The moving stem of a vacuum bottle needs a bearing that also stops it turning, since twist or tilt would tear its bellows. Datum: the end cap's outer face, positive outwards.

- Stem: 21 mm journal; three keyways 4 mm wide at 90, 210 and 330°, floors 9.1 mm from the axis. The contact, 79.5 mm below the datum, must stay within 0.2 mm of the axis.
- A 23.5 mm shoulder on the stem, 37 mm below the datum, must be stopped after rising 9 mm.
- A wear mark 8 mm above the datum must reach the top face after sinking 3 mm.
- Cap: 25.5 mm hole and bellows below; a dome 1.5 mm high, 38 mm across.
- Retaining ring, welded to the cap: 44.8 mm bore, 4.5 mm high, dented inwards at 45° at 24 and 204°, at 3.2 mm height. Epoxy bonds the guide to cap and ring.
- The bellows must breathe at 1 m/s.
- Loads: 30 N·m, 250 N outwards; 200 °C briefly.
- 30,000 a year.

The shoulder and the wear mark fix the ends: 28 mm below the datum and 5 mm above. That gives 33 mm of bearing. With 0.08 mm of play on diameter, the contact stays within 0.2 mm of the axis.

Acetal would melt at 200 °C, so the guide is glass-filled PPS, moulded. A drafted bore would widen by 0.35 mm a side over its length; it is therefore broached parallel. Three full-length keys, 3.95 mm wide, share the torque at about 30 MPa on their flanks.

The sleeve is 24.5 mm at its widest, clear of the bellows. The flange, 44.4 mm across, is cored beneath to keep walls even: a 2 mm plate, a 2.5 mm rim for the bond, and six ribs that clear the dome by 0.1 mm.

Between the ribs, six 1.5 mm vents open into shallow recesses and let the bellows breathe. Two flats on the top edge take the ring's dents.

CAD program (CadQuery, mm):

```python
"""Guide. Flange, cored and ribbed beneath, and sleeve. The bore is broached parallel, with three keys along all its length."""

import cadquery as cq
from math import radians, sqrt, tan

DOME_H = 1.5
FLAT_AT = 9.1
KEY_ANGLES = (90, 210, 330)
JOURNAL_D, KEYWAY_W = 21, 4
GUIDE_D, GUIDE_H, GUIDE_CHAMFER = 44.4, 5, 1.4
RECESS_D, RECESS_H, RECESS_CIRCLE, RECESSES = 2.5, 0.5, 34, 6
VENT_D = 1.5  # the bellows breathes through the recesses
SLEEVE_D, SLEEVE_L = 24.5, 28
BORE_PLAY, KEY_PLAY, TIP_PLAY = 0.08, 0.05, 0.1  # on the journal's diameter, across a key and under it
WALL, RIM_W, WEB, ROOT_R, DRAFT = 2, 2.5, 1.2, 0.8, 0.6
RETAINER_D = 46
RETAINER_T = 0.61
DENT_Z, DENT_AT, DENTS = 3.2, 24, 2  # the rim is staked onto flats of the guide


def dents(r):
    """What lies beyond the flats of the stakes, which lean in by 45 degrees from r at DENT_Z."""
    wedge = (
        cq.Workplane("XZ")
        .polyline([(r + 1, DENT_Z - 1), (r + 1, DENT_Z + WALL), (r - WALL, DENT_Z + WALL)])
        .close()
        .extrude(r, both=True)
    )
    wedges = cq.Workplane("XY")
    for k in range(DENTS):
        wedges = wedges.add(wedge.rotate((0, 0, 0), (0, 0, 1), DENT_AT + k * 360 / DENTS))
    return wedges.combine()


def keyed_bore(stock=0):
    """The section of the guide's bore, less the stock that the broach takes."""
    key = cq.Location((FLAT_AT + TIP_PLAY - stock + KEYWAY_W / 2, 0, 0))
    return (
        cq.Sketch()
        .circle((JOURNAL_D + BORE_PLAY) / 2 - stock)
        .push([cq.Location((0, 0, 0), (0, 0, 1), angle) * key for angle in KEY_ANGLES])
        .rect(KEYWAY_W, KEYWAY_W - KEY_PLAY + 2 * stock, mode="s")
        .reset()
    )


bored = True

r, sleeve, roof, lean = GUIDE_D / 2, SLEEVE_D / 2, GUIDE_H - WALL, tan(radians(DRAFT))
section = (
    cq.Sketch()
    .polygon([
        (0, -SLEEVE_L), (sleeve - lean * (SLEEVE_L + roof), -SLEEVE_L), (sleeve, roof), (r - RIM_W - lean * roof, roof),
        (r - RIM_W, 0), (r, 0), (r - lean * roof, GUIDE_H - GUIDE_CHAMFER), (r - GUIDE_CHAMFER, GUIDE_H), (0, GUIDE_H),
        (0, -SLEEVE_L),
    ])
    .vertices(">>Y[2]")  # the corners at the roof
    .fillet(ROOT_R)
    .reset()
)
guide = cq.Workplane("XZ").placeSketch(section).revolve(360, (0, 0, 0), (0, 1, 0))

ribs = (
    cq.Workplane("XY", origin=(0, 0, roof))
    .polarArray((r + sleeve - RIM_W) / 2, 0, 360, RECESSES)
    .rect(r - sleeve, WEB)
    .extrude(DOME_H + TIP_PLAY - roof, taper=DRAFT)
)
guide = (
    guide.union(ribs)
    .faces(">Z")
    .workplane(origin=(0, 0, GUIDE_H))
    .polarArray(RECESS_CIRCLE / 2, 30, 360, RECESSES)
    .cboreHole(VENT_D, RECESS_D, RECESS_H)
    .cut(dents(RETAINER_D / 2 - RETAINER_T * sqrt(2)))
)
if bored:
    guide = guide.cut(cq.Workplane("XY").placeSketch(keyed_bore()).extrude(SLEEVE_L, both=True))

result = guide
```
